At the tip of a toy's flexible jaw, the inner and outer sides end on two axles. If the sides could slide past each other there, the jaw would fold instead of curling. Two identical pieces, stacked on these axles, have to prevent it.

- Axles: parallel, 8 mm apart, cross-shaped, 4.7 mm across with 1.8 mm arms.
- Measured from the line that runs from the inner to the outer axle, one arm of the inner axle lies at −81° and one of the outer at −66°.
- The stack of two has 8.2 mm between the neighbouring strips.
- The sides push lengthwise against each other with up to 10 N. Over 8 mm that is 80 N·mm, shared by the two pieces.
- It is pushed on by a child's hands and must come off again.
- Yearly need: 40,000.

To stop the sliding, neither axle may turn in the piece, so both holes are crosses, set at −81° and −66°. ABS is stiff enough to carry 40 N·mm by the shape of the cross. At 3.9 mm thick, two links fill 7.8 of the 8.2 mm.

A rigid cross hole that was tight all round would be hard to push on. This one grips only two opposite arms, by 0.06 mm, on a land 2 mm long. The other two arms have 0.1 mm to spare, so the wall can spring oval. The slots are 0.1 mm wider than the arms, which lets an axle turn by about 1° before it locks.

The outline is a 7.4 mm wide slot shape with rounded rims. Both holes widen towards each face, which guides the axle in and releases the mould cores.

CAD program (build123d, mm):

```python
"""Thin link. Its two cross holes lie as the tip axles do, and key the flanks of jaw A together"""

import math
from itertools import accumulate
from build123d import *

pitch = 8
thick = 7.8                         # of a strip or beam
width = 7.4                         # of a beam, and across a bead
hole_d = 4.9
play = 0.2                          # of every running fit; it comes off the shaft
counter_d, counter_depth = 6.2, 0.8
axle_d = hole_d - play
axle_arm = 1.8
axle_root_r = 0.4
snug_d, snug_l = axle_d - 0.06, 2   # across the two arms that a rigid cross hole grips, and the length of its land
slip = 0.1                          # beside the arms in a rigid cross hole, and over the two that it leaves free
draft = 0.6
edge_r = 0.3
thin = thick / 2
pocket_l, pocket_w, pocket_depth, pocket_r = 6, 5.4, 2.8, 0.25
pocket_ring_d = 8.1                 # the rim round a counterbore is thicker, so that a pocket has no waist
crook_r = 1.5
lap_h, lap_reach = thin - play / 2, pitch / 2       # of a half lap, where two beams turn on one axle; this link has none
inner_start = (-30.5, -69.5)
inner_headings = [97, 97, 94, 83, 80, 66, 56, 57, 41, 26, 14, -6, -21, -44, -56, -66, -77, -86, -84, -93, -114]
outer_turns = [6, -1, -5, -4, -9, -14, -7, -12, 0, 0]
tip_link_heading = {"A": 178, "B": -43}
outer_heading = {"A": 112, "B": 66}


def step_to(point, heading, length=pitch):
    return point[0] + length * math.cos(math.radians(heading)), point[1] + length * math.sin(math.radians(heading))


def heading_of(a, b):
    return math.degrees(math.atan2(b[1] - a[1], b[0] - a[0]))


def midway(a, b):
    return Location(((a[0] + b[0]) / 2, (a[1] + b[1]) / 2), heading_of(a, b))


def row(start, headings, crosses=None):
    """The beads of a strip as (x, y, angle of the cross hole). A cross lies evenly between its necks, unless crosses names its angle."""
    centres = accumulate(headings, step_to, initial=start[:2])
    sides = [headings[0], *headings, headings[-1]]
    return [(*c, (crosses or {}).get(k, (sides[k] + sides[k + 1]) / 2)) for k, c in enumerate(centres)]


def holes(count, start=(0, 0), heading=0):
    return [step_to(start, heading, k * pitch) for k in range(count)]


hand = {"A": 1, "B": -1}
inner = {"A": row(inner_start, inner_headings)}
inner["B"] = inner["A"][::-1]
outer_headings = list(accumulate(outer_turns, initial=0))
outer = {jaw: row(step_to(inner[jaw][0], tip_link_heading[jaw]), [outer_heading[jaw] + hand[jaw] * h for h in outer_headings]) for jaw in hand}


def cross_section(across, arm, root_r):
    with BuildSketch() as section:
        Rectangle(2 * across, arm)
        Rectangle(arm, 2 * across)
        fillet(section.vertices().sort_by_distance((0, 0, 0))[:4], root_r)
        Circle(across / 2, mode=Mode.INTERSECT)
    return section.sketch


def seat_section():
    """It grips the arms along y and leaves those along x free, so that its wall springs oval and is not stretched."""
    gripping = cross_section(snug_d, axle_arm + slip, axle_root_r)
    with BuildSketch() as section:
        Circle((axle_d + slip) / 2)
        Rectangle(2 * axle_d, axle_arm + slip, mode=Mode.INTERSECT)
        add(gripping)
    return section.sketch


def pocket_pair(length, breadth, rim_d=0):
    """What two drafted pockets take away, one from each face of a beam. Between two holes they leave a rim round each."""
    with BuildPart() as cores:
        with BuildSketch() as section:
            Rectangle(length, breadth)
            if rim_d:
                with GridLocations(pitch, 0, 2, 1):
                    Circle(rim_d / 2, mode=Mode.SUBTRACT)
            fillet(section.vertices(), pocket_r)
        extrude(amount=pocket_depth, taper=draft)
        mirror(about=Plane.XY.offset(thick / 2))
    return cores.part


cross_seat = seat_section()
cross_mouth = cross_section(axle_d + play, axle_arm + play, axle_root_r)
pockets = pocket_pair(pocket_l, pocket_w, pocket_ring_d)


def round_bore(height=thick):
    """What a round hole takes away, centred on z = 0 and drafted both ways. In a piece of full thickness it has a counterbore at each end."""
    radius, end, slope = hole_d / 2, height / 2, math.tan(math.radians(draft))
    floor = end - counter_depth if height == thick else end
    counterbore = [(counter_d / 2, floor), (counter_d / 2 + counter_depth * slope, end)] if height == thick else []
    half = [(radius, 0), (radius + floor * slope, floor), *counterbore, (0, end)]
    with BuildPart() as bore:
        with BuildSketch(Plane.XZ):
            Polygon(*dict.fromkeys([*((r, -z) for r, z in half[::-1]), *half]), align=None)
        revolve(axis=Axis.Z)
    return bore.part


def cross_bore(height=thick):
    """What a cross hole takes away from a rigid piece, centred on z = 0. It is drafted both ways from its land."""
    levels = (-height / 2, cross_mouth), (-snug_l / 2, cross_seat), (snug_l / 2, cross_seat), (height / 2, cross_mouth)
    with BuildPart() as bore:
        loft([Pos(Z=z) * section for z, section in levels], ruled=True)
    return bore.part


def rims(part):
    """The edges of a piece's bottom and top."""
    groups = part.edges().group_by(Axis.Z)
    return groups[0] + groups[-1]


def beam_cores(legs, crosses, height=thick, lap=None):
    """The holes along a beam's rows, and the pockets between them. crosses gives the angle of each hole that is a cross hole.
    At the hole lap, which ends the first row, only the lower half of the beam is left."""
    bore, keyed = round_bore(height), cross_bore(height)
    with BuildPart() as cores:
        for place in dict.fromkeys(p for places in legs for p in places):
            with Locations(Location((*place, height / 2), crosses.get(place, 0))):
                add(keyed if place in crosses else bore)
        if height == thick:
            with Locations(*(midway(a, b) for places in legs for a, b in zip(places, places[1:]) if lap not in (a, b))):
                add(pockets)
        if lap:
            with BuildSketch(Plane.XY.offset(lap_h)):
                with Locations(lap):
                    Rectangle(2 * lap_reach, 2 * width)
            extrude(amount=height, taper=-draft)
    return cores.part


def beam(legs, crosses=None, height=thick, lap=None):
    """A beam along rows of holes."""
    cores = beam_cores(legs, crosses or {}, height, lap)
    with BuildPart() as part:
        with BuildSketch() as outline:
            for places in legs:
                with Locations(midway(places[0], places[-1])):
                    SlotCenterToCenter(math.dist(places[0], places[-1]), width)
            line_ends = [v for e in outline.edges().filter_by(GeomType.LINE) for v in e.vertices()]
            if crooks := [v for v in outline.vertices() if line_ends.count(v) == 2]:
                fillet(crooks, crook_r)
        extrude(amount=height, taper=draft)
        fillet(rims(part), edge_r)
        add(cores, mode=Mode.SUBTRACT)
    return part.part


angles = [flank["A"][0][2] - tip_link_heading["A"] for flank in (inner, outer)]

result = beam([holes(2)], dict(zip(holes(2), angles)), thin)
```
